- Carries everything in a small dosing pump: motor, pump head, driver board, sockets and cover.
- Datum: x rearward from the cover's front face, y across from the middle, z from the bench.
- Motor: 42 square, 60 long, 0.5 kg, 0.65 N m. Its axis is at z 52; pilot 22, four M3 on a 31 mm square. The pump head bolts on from the front.
- Board: four standoffs at x 75 and 131, y ±35. It gives off 3 W.
- Cover: 100 wide, drops on from above and rests at z 10. Its front wall, 2.5 thick, has a notch for the chassis, open below: 46 wide at its top, z 75.5, with corners of radius 3. Its rear wall's inner face is at x 162.5 and leans forward 1 degree. Four M3 screws enter it at y ±32, 16 and 52 above z 8.
- Sockets at the rear, 26 above z 8: 8 mm with a nut at y -11, 6 mm at y 11, pressed in by a knurl 6.16 across.
- Feet: 16 across, 8 high, at x 9 and 148, y ±38.
- Splashes. 1,200 a year.

Motor, board and sockets need a front wall, a floor and a rear wall, which one folded strip provides. I cut it from 2 mm DC01 steel, fold it twice and powder coat it against splashes. It needs no tool of its own.

The front upright is 44 wide, just over the motor, and reaches z 75. Its top corners are rounded to radius 3. Square ones would run 0.1 mm into the round corners of the cover's notch, and keep the cover from settling at z 10. The motor's weight bends it with 4.9 N x 30 mm = 147 N mm, about 5 MPa.

Beside the upright the floor runs on as two tabs, which put the front feet right under the front face, where the pump head overhangs. The floor's edges carry the cover.

The rear wall is 80 wide and 62 high. It leans with the cover's draft, so the two lie flat together when screwed. It has holes for four clinch nuts and both sockets. The clinch nuts and the board's standoffs are pressed in before the coat, with their threads plugged. The 6.1 mm socket hole is plugged too: 0.07 mm of powder all round would leave it 5.96, too tight for the socket's knurl.

Ten slots in the floor let cool air in under motor and board.

The part in FreeCAD (millimetres):

```python
"""Aux chassis."""

import math
import FreeCAD as App
import Part
from FreeCAD import Vector

DRAFT = 1
SHEET = 2
BEND_R = 2
CLEAR = {2.5: 2.9, 3: 3.4, 4: 4.5, 5: 5.5, 6: 6.6}  # clearance holes
REMOTE_SOCKET_D = 6.1
JACK_D = 8
AUX_FOOT = 8
AUX_WALL = 2.5
AUX_AXIS_Z = 52
AUX_Z = AUX_FOOT + SHEET
AUX_ROWS = [(AUX_Z, 0, 50), (95, 1.5, 48.5), (101, 7, 48.3), (156, 13, 47.3)]  # z, front, half width
AUX_REAR = 165
AUX_UPRIGHT_X, AUX_UPRIGHT_W, AUX_UPRIGHT_TOP, AUX_REAR_W, AUX_REAR_H = 1, 44, 74, 80, 62
AUX_REAR_SCREWS = [(y, h) for y in (-32, 32) for h in (16, 52)]
AUX_JACK_AT, AUX_SOCKET_AT = (-11, 26), (11, 26)
AUX_DRIVER_X = 103
AUX_DRIVER_HOLES = [(x, y) for x in (-28, 28) for y in (-35, 35)]
AUX_MOTOR_PITCH = 31
AUX_MOTOR_PILOT = 22
AUX_MOTOR_AT = [(x * AUX_MOTOR_PITCH / 2, y * AUX_MOTOR_PITCH / 2) for y in (-1, 1) for x in (-1, 1)]


def polar(r, angle):
    return r * math.cos(math.radians(angle)), r * math.sin(math.radians(angle))


def slope(height, angle):
    return abs(height) * math.tan(math.radians(angle))


def slab(points, z0, z1):
    """The outline extruded from z0 to z1."""
    wire = Part.makePolygon([Vector(x, y, z0) for x, y in points + points[:1]])
    return Part.Face(wire).extrude(Vector(0, 0, z1 - z0))


def rounds(d, z0, z1, at, plane=App.Placement()):
    """Round holes, d across, from z0 to z1 of the plane."""
    return [Part.makeCylinder(d / 2, z1 - z0, Vector(x, y, z0)).transformed(plane.toMatrix()) for x, y in at]


def bent_strip(profile, width, r):
    """Sheet along the section (x, z), with its bends rounded."""
    points = [Vector(x, -width / 2, z) for x, z in profile]
    strip = Part.Face(Part.makePolygon(points + points[:1])).extrude(Vector(0, width, 0))
    for z, radius in ((AUX_FOOT, r + SHEET), (AUX_Z, r)):  # outside, then inside of the bends
        bends = [e for e in strip.Edges
                 if abs(e.CenterOfMass.y) < 1e-3 and abs(e.CenterOfMass.z - z) < 1e-3
                 and abs(e.Length - width) < 1e-3]
        strip = strip.makeFillet(radius, bends)
    return strip


cos_draft, sin_draft = polar(1, DRAFT)
rear, half = AUX_REAR - AUX_WALL + slope(SHEET, DRAFT), AUX_ROWS[0][2]
YZ = App.Placement(Vector(0, 0, 0), App.Rotation(Vector(0, 1, 0), Vector(0, 0, 1), Vector(1, 0, 0), "ZXY"))
AUX_REAR_WALL = App.Placement(
    Vector(rear, 0, AUX_FOOT),
    App.Rotation(Vector(0, 1, 0), Vector(-sin_draft, 0, cos_draft), Vector(cos_draft, 0, sin_draft), "ZXY"))
AUX_STANDOFF_AT = [(AUX_DRIVER_X + x, y) for x, y in AUX_DRIVER_HOLES]

rear_top_x, rear_top_z = rear - slope(AUX_REAR_H, DRAFT), AUX_FOOT + AUX_REAR_H
body = bent_strip([
    (AUX_UPRIGHT_X, AUX_UPRIGHT_TOP + 1),
    (AUX_UPRIGHT_X, AUX_FOOT),
    (rear, AUX_FOOT),
    (rear_top_x, rear_top_z),
    (rear_top_x - SHEET * cos_draft, rear_top_z - SHEET * sin_draft),
    (rear - slope(SHEET, DRAFT) - SHEET / cos_draft, AUX_Z),
    (AUX_UPRIGHT_X + SHEET, AUX_Z),
    (AUX_UPRIGHT_X + SHEET, AUX_UPRIGHT_TOP + 1),
], 2 * half, BEND_R)

for side in (-1, 1):  # the shell stands on the floor's edges, and the front feet under two tabs beside the upright
    body = body.cut(slab([(x, side * y) for x, y in ((0, AUX_UPRIGHT_W / 2), (8, AUX_UPRIGHT_W / 2), (8, half + 1), (0, half + 1))], 0, 90))
    tab_y = AUX_UPRIGHT_W / 2 + 3
    tab = slab([(x, side * y) for x, y in ((0.5, tab_y), (10, tab_y), (10, half), (0.5, half))], AUX_FOOT, AUX_Z)
    for y, r in ((tab_y, 1), (half, 6)):
        corner = Vector(0.5, side * y, AUX_FOOT + SHEET / 2)
        tab = tab.makeFillet(r, [e for e in tab.Edges if (e.CenterOfMass - corner).Length < 1e-3])
    body = body.fuse(tab).removeSplitter()
    body = body.cut(slab([(x, side * y) for x, y in ((170, AUX_REAR_W / 2), (rear - 7, AUX_REAR_W / 2), (rear - 9, half + 1), (170, half + 1))], 0, 90))

top_corners = [e for e in body.Edges
               if e.CenterOfMass.z > AUX_UPRIGHT_TOP and e.BoundBox.XLength > SHEET / 2
               and abs(abs(e.CenterOfMass.y) - AUX_UPRIGHT_W / 2) < 1e-3]
body = body.makeFillet(3, top_corners)  # clears the round corners of the shell's notch

holes = rounds(AUX_MOTOR_PILOT + 0.3, 0, 4, [(0, AUX_AXIS_Z)], YZ)
holes += rounds(CLEAR[3], 0, 4, [(y, AUX_AXIS_Z + z) for y, z in AUX_MOTOR_AT], YZ)
holes += rounds(4.2, -3, 1, AUX_REAR_SCREWS, AUX_REAR_WALL)
holes += rounds(JACK_D + 0.3, -3, 1, [AUX_JACK_AT], AUX_REAR_WALL)
holes += rounds(REMOTE_SOCKET_D, -3, 1, [AUX_SOCKET_AT], AUX_REAR_WALL)
holes += rounds(4.2, AUX_FOOT, AUX_Z, AUX_STANDOFF_AT)

# vents
w, s = 3 / 2, (44 - 3) / 2
a, b, c, d = Vector(w, -s, AUX_FOOT), Vector(w, s, AUX_FOOT), Vector(-w, s, AUX_FOOT), Vector(-w, -s, AUX_FOOT)
slot = Part.Face(Part.Wire([
    Part.LineSegment(a, b).toShape(),
    Part.Arc(b, Vector(0, s + w, AUX_FOOT), c).toShape(),
    Part.LineSegment(c, d).toShape(),
    Part.Arc(d, Vector(0, -s - w, AUX_FOOT), a).toShape(),
])).extrude(Vector(0, 0, SHEET))
holes += [slot.translated(Vector(75 + (i - 4.5) * 10, 0, 0)) for i in range(10)]

result = body.cut(holes)
Part.show(result)
```
